The foot of a small biped tilts sideways about a drive that lies just above the sole. This part carries the sole from one end of that drive. The datum is the tilting axis, at the drive's middle.

- The drive's end face is a 17 mm disc, 18.6 mm from the middle, with four 1.6 mm holes on a 12 mm circle and a 6.6 mm screw head in the centre.
- The sole's seats lie 23.2 mm below the axis and 12.5 mm from the middle, one 2 mm inward and one 41 mm outward. Screws come from below.
- The drive is 21 mm high and 29.5 mm long, and reaches 30.5 mm outward. It tilts by 30° either way.
- Loads: 18 N of weight, 1.37 N m about the axis.
- 2,000 a year, one in each foot.

An angle suits the task: an upright wall on the disc, and a flange turned in under the drive to the sole's seats. It is 1.21 mm 5052-H32, laser-cut with one bend.

Tilted by 30°, the drive's lower corner comes 24 mm below the axis, and the flange's top is at 22 mm. So the flange and the foot of the wall are cut away from 7 to 33 mm outward. What remains is two feet, one under each screw.

The screws are 43 mm apart, so 1.37 N m loads each with 32 N. That acts 6.1 mm from the wall. The outer foot, 15 mm long, sees 32 × 6.1 / 3.7 = 53 MPa at the bend, well under the sheet's yield.

Screws from below need threads in the flange. Collars drawn 0.8 mm upward give M2 one diameter of thread. The wall is rounded over the disc and slopes down to the outer foot, where little height is needed.

CAD program (FreeCAD, mm):

```python
"""Foot angle A. On the -y side, from the ankle roll axis."""

import math
import FreeCAD as App
import Part
from FreeCAD import Vector

SHEET = 1.21  # anodised 5052 sheet, bent at a radius of one thickness
HALF = SHEET / 2
CLEAR = 2.2
M2 = 2
COLLAR = 0.8  # drawn up round each tapped hole in sheet, for one diameter of thread
HORN_Z = (16, 18.6)
HORN_CIRCLE = 6  # radius
HORN_HOLES = [(HORN_CIRCLE * math.cos(a), HORN_CIRCLE * math.sin(a)) for a in map(math.radians, (45, 135, 225, 315))]
HORN_FACE = HORN_Z[1]
CENTRE_ROOM = 7.2
ANKLE_Z = 26
SOLE_PAD = 2.8
FOOT_X, FOOT_HOLES_X, FOOT_HOLE_Y = (-9.6, 48), (-2, 41), 12.5


def polar(r, degrees):
    return r * math.cos(math.radians(degrees)), r * math.sin(math.radians(degrees))


def edges_along_x(shape, y, z):
    """The edges parallel to x that pass through y and z."""
    return [
        e for e in shape.Edges
        if e.BoundBox.XLength > 1 and math.hypot(e.CenterOfMass.y - y, e.CenterOfMass.z - z) < 1e-4
    ]


def tapped(shape, z, holes):
    """Adds collars on the sheet's face at z, and cuts their M2 threads."""
    collars = [Part.makeCylinder((M2 + SHEET) / 2, COLLAR, Vector(x, y, z)) for x, y in holes]
    threads = [Part.makeCylinder(M2 / 2, SHEET + COLLAR, Vector(x, y, z - SHEET)) for x, y in holes]
    return shape.multiFuse(collars).removeSplitter().cut(threads)


def pivot_holes(shape, y, depth):
    """Cuts the holes over a horn."""
    holes = [(0, 0, CENTRE_ROOM + 0.3)] + [(x, z, CLEAR) for x, z in HORN_HOLES]
    return shape.cut([
        Part.makeCylinder(d / 2, 2 * depth, Vector(x, y - depth, z), Vector(0, 1, 0)) for x, z, d in holes
    ])


y, z, (x0, x1) = HORN_FACE + HALF, SOLE_PAD + HALF - ANKLE_Z, FOOT_X

# bent sheet
section = Part.makePolygon([
    Vector(x0, -y - HALF, 12),
    Vector(x0, -y - HALF, z - HALF),
    Vector(x0, -8, z - HALF),
    Vector(x0, -8, z + HALF),
    Vector(x0, -y + HALF, z + HALF),
    Vector(x0, -y + HALF, 12),
    Vector(x0, -y - HALF, 12),
])
angle = Part.Face(section).extrude(Vector(x1 - x0, 0, 0))
angle = angle.makeFillet(SHEET, edges_along_x(angle, -y + HALF, z + HALF))
angle = angle.makeFillet(2 * SHEET, edges_along_x(angle, -y - HALF, z - HALF))

# outline seen along y
a, b, c = [Vector(px, 0, pz) for px, pz in (polar(-x0, t) for t in (58, 120, 180))]
p, q, r = Vector(x0, 0, -30), Vector(x1, 0, -30), Vector(x1, 0, -19.5)
outline = Part.Wire([
    Part.LineSegment(p, q).toShape(),
    Part.LineSegment(q, r).toShape(),
    Part.LineSegment(r, a).toShape(),
    Part.Arc(a, b, c).toShape(),
    Part.LineSegment(c, p).toShape(),
])
angle = angle.common(Part.Face(outline).extrude(Vector(0, -22, 0)))

room = Part.makeBox(33 - 7, 22, 30 - 19.6, Vector(7, -22, -30))
room = room.makeFillet(0.8, [e for e in room.Edges if e.BoundBox.YLength > 21])
angle = angle.cut(room)  # room for the servo's end

angle = pivot_holes(angle, -y, SHEET)
angle = tapped(angle, z + HALF, [(x, -FOOT_HOLE_Y) for x in FOOT_HOLES_X])

result = angle
Part.show(result)
```
